- Closes a heated lid from below, rests on the housing and works the lamp's safety switch.
- Datum: weighing post's axis at the bench; x right, y rearward, z up, mm.
- Lid: inside 178.8 wide, rear wall y 146; screw bosses at (±78, −44) and (±45, 123), z 163.
- Heat shield: 134 wide, y −59 to 59, down to z 129; about 130 °C by estimate. The view forward from it to the window stays open.
- Housing: rests at (±84, −61), z 128; deck z 133 behind.
- Switch: plunger at (66, 96), held down to z 124 against 2 N, through a slot 6.5 × 10. Hinge: y 151, z 138.5. The plunger's 5 mm travel must be released within 5° or so.
- Cut-out at (42, 76): underside z 155, 3 mm button below. A pencil resets it and must miss the live tabs.
- Cable bush at (−77, 132): hole 12, panel 2.5.
- 3,000 a year.

Beside a shield at an estimated 130 °C, and with mains wiring above, this frame needs a plastic that is both stiff when hot and flame-retardant: PBT with 30% glass, in a grade rated V-0, since the plain one burns. Moulding joins plate, pillars, pin and tube in one piece from a plain two-plate tool.

The plate is 2.5 mm thick, as the cable bush requires, and steps up toward the rear with the housing. Its opening is 139 mm wide, 2.5 mm clear of the shield on each side, and runs out to the front so that the window sees the sample.

Four hollow pillars reach up to the lid's bosses and hide the screw heads.

The switch is worked by a pin, 4 mm across at its tip and 14 long, which passes the slot with about 1 mm at each side. It stands 55 mm from the hinge, so 5° of opening lifts it 55 × sin 5° = 4.8 mm, nearly the plunger's whole travel.

A tube with a 5.5 mm bore ends 1.5 mm below the cut-out. It leads the pencil to the button and walls off the tabs.

The part in build123d (millimetres):

```python
"""Hood frame. The origin lies at the bench, 172 mm in front of the weighing post's axis."""

import math
from build123d import *

DRAFT = 1
HOT_WALL = 2.5
CLEAR_D = 3.4
CUP_D = 7
SEAT = 2.5
RIM_Z = 123
DECK_Z = 133
PAN_Y = 172
RIM = [(-40, RIM_Z, 0), (222, RIM_Z, 10), (254, DECK_Z, 10), (380, DECK_Z, 0)]
PIP_HIGH = 5
SWITCH = (66, 268)
SWITCH_Z = 122
STRIKER_D = 4
STRIKER_Z = SWITCH_Z + 2
LOOM = (-77, 304)
BUSH_D = 12
FRAME = (88.5, 105.5, 316.5, 6, 900)
FRAME_SCREWS = [(-78, 128), (78, 128), (-45, 295), (45, 295)]
REFLECTOR = (124, 118, 34)
CEILING_Z = 163
BACK_Y = PAN_Y + REFLECTOR[1] / 2
SKIN_GAP = 4
SKIN_T = 1
SKIN_Z, SKIN_HALF = CEILING_Z + SKIN_GAP, REFLECTOR[0] / 2 + SKIN_GAP + SKIN_T
CUTOUT = (42, 248)
CUTOUT_HIGH = 12
RESET_BORE = 5.5
CUT, KEEP = Mode.SUBTRACT, Mode.INTERSECT


def lean(height, angle=DRAFT):
    return height * math.tan(math.radians(angle))


def plan(outline, inset=0):
    """An outline with a bowed front and round corners."""
    half, front, rear, corner, bow = outline
    with BuildSketch() as s:
        with Locations((0, rear - inset)):
            Rectangle(2 * (half - inset), 400, align=(Align.CENTER, Align.MAX))
        with Locations((0, front + bow)):
            Circle(bow - inset, mode=KEEP)
        fillet(s.vertices(), corner - inset)
    return s.face()


def under(line, dz=0, dy=0):
    """All that lies under a side line."""
    with BuildPart() as p:
        with BuildSketch(Plane.YZ) as s:
            Polygon((380 + dy, -40), *[(y + dy, z + dz) for y, z, _ in line[::-1]], (-40 + dy, -40), align=None)
            for y, z, radius in line:
                if radius:
                    fillet(s.vertices().sort_by_distance((y + dy, z + dz, 0))[0], radius)
        extrude(amount=160, both=True)
    return p.part


def pegs(places, d, z0, z1, draft=DRAFT):
    """Upright cones, d across at z1 and widening toward z0."""
    r, high = d / 2, abs(z1 - z0)
    seats = [Plane((x, y, z0), z_dir=(0, 0, z1 - z0)) for x, y in places]
    return [Solid.make_cone(r + lean(high, draft), r, high, s) if draft else Solid.make_cylinder(r, high, s) for s in seats]


def cup(places, root, tip, mouth):
    """Feature: hollow pillars from root up to tip, open at mouth, with a seat for a screw's head."""
    add(pegs(places, CUP_D + 4, root, tip))
    add(pegs(places, CUP_D, mouth, tip - SEAT), mode=CUT)
    add(pegs(places, CLEAR_D, root, tip, 0), mode=CUT)


with BuildPart() as p:
    with BuildSketch():
        add(plan(FRAME))
        with Locations((0, BACK_Y + 6)):  # open toward the window, and clear of the heater
            RectangleRounded(2 * SKIN_HALF + 5, 200, 4, align=(Align.CENTER, Align.MAX), mode=CUT)
        with Locations(LOOM):
            Circle(BUSH_D / 2, mode=CUT)
        with Locations((-36, 266), (36, 266)), GridLocations(7, 0, 7, 1):
            SlotOverall(16, 3, rotation=90, mode=CUT)
    extrude(amount=150)
    add(under(RIM, PIP_HIGH + HOT_WALL), mode=KEEP)
    # A tube leads a pencil to the cut-out's button and keeps it from the tabs
    add(pegs([CUTOUT], RESET_BORE + 4, RIM_Z, SKIN_Z - CUTOUT_HIGH - 1.5))
    add([under(RIM, PIP_HIGH), *pegs([CUTOUT], RESET_BORE, RIM_Z, SKIN_Z - CUTOUT_HIGH)], mode=CUT)
    add(pegs([SWITCH], STRIKER_D, DECK_Z + PIP_HIGH + 1, STRIKER_Z))
    for z, places in ((RIM_Z, FRAME_SCREWS[:2]), (DECK_Z, FRAME_SCREWS[2:])):
        cup(places, z + PIP_HIGH + 1, CEILING_Z, z + PIP_HIGH)

result = p.part
```
